Carries a shaft seal in the front collar of an oil-exposed motor. Stations run from the collar's front face, forward positive.
- Collar: steel, 18.5 mm bore, from -3.9 to 0.
- Seal: 12 x 17 x 3 mm, pressed in from the front. Its lip runs on a shaft track from -3.8 to +5.3.
- Behind: a 14.4 mm ring turns with the shaft and reaches forward to -3.6. The bearing's face is at -5.2.
- Ahead: free to +4.
- Engine oil outside, grease inside; -40 to 140 °C.
- Fitted after the ring. 100,000 a year.

Two press fits have to be concentric here, one outside for the collar and one inside for the seal. Turning both from tube in one chucking ensures that, and free-cutting steel 11SMnPb30 suits it. The sleeve is zinc plated.

The outside is 18.56 mm, a 0.06 mm press in the collar. The bore is 17 mm for the seal, which leaves a wall of 0.78 mm. A ledge 1.2 mm thick at the rear stops the seal. Its 15.2 mm opening clears the turning ring by 0.4 mm all round.

The sleeve is 6 mm long and stands 1.6 mm out of the collar. Lead-ins 0.2 mm deep and 0.5 long start each fit: one outside at the rear, where the sleeve enters the collar, and one inside at the front, where the seal enters.

The model, in CadQuery:

```python
"""Seal sleeve. Stations here run forward from its rear end, which lies at -4.4 from the collar's front face."""

import cadquery as cq

COLLAR_BORE = 18.5
SLEEVE_L = 6
SLEEVE_D = COLLAR_BORE + 0.06
SEAL_D = 17
LEDGE_D, LEDGE_T, SLEEVE_LEAD = 15.2, 1.2, (0.2, 0.5)  # the seal's seat and the lead-ins (deep, long)


def half_section(*corners):
    """A section (radius, station) to revolve about z."""
    return cq.Workplane("XZ").polyline(corners).close()


outer, inner, (deep, long) = SLEEVE_D / 2, SEAL_D / 2, SLEEVE_LEAD
sleeve = half_section(
    (LEDGE_D / 2, 0), (outer - deep, 0), (outer, long), (outer, SLEEVE_L), (inner + deep, SLEEVE_L),
    (inner, SLEEVE_L - long), (inner, LEDGE_T), (LEDGE_D / 2, LEDGE_T),
).revolve(360, (0, 0, 0), (0, 1, 0))

result = sleeve
```
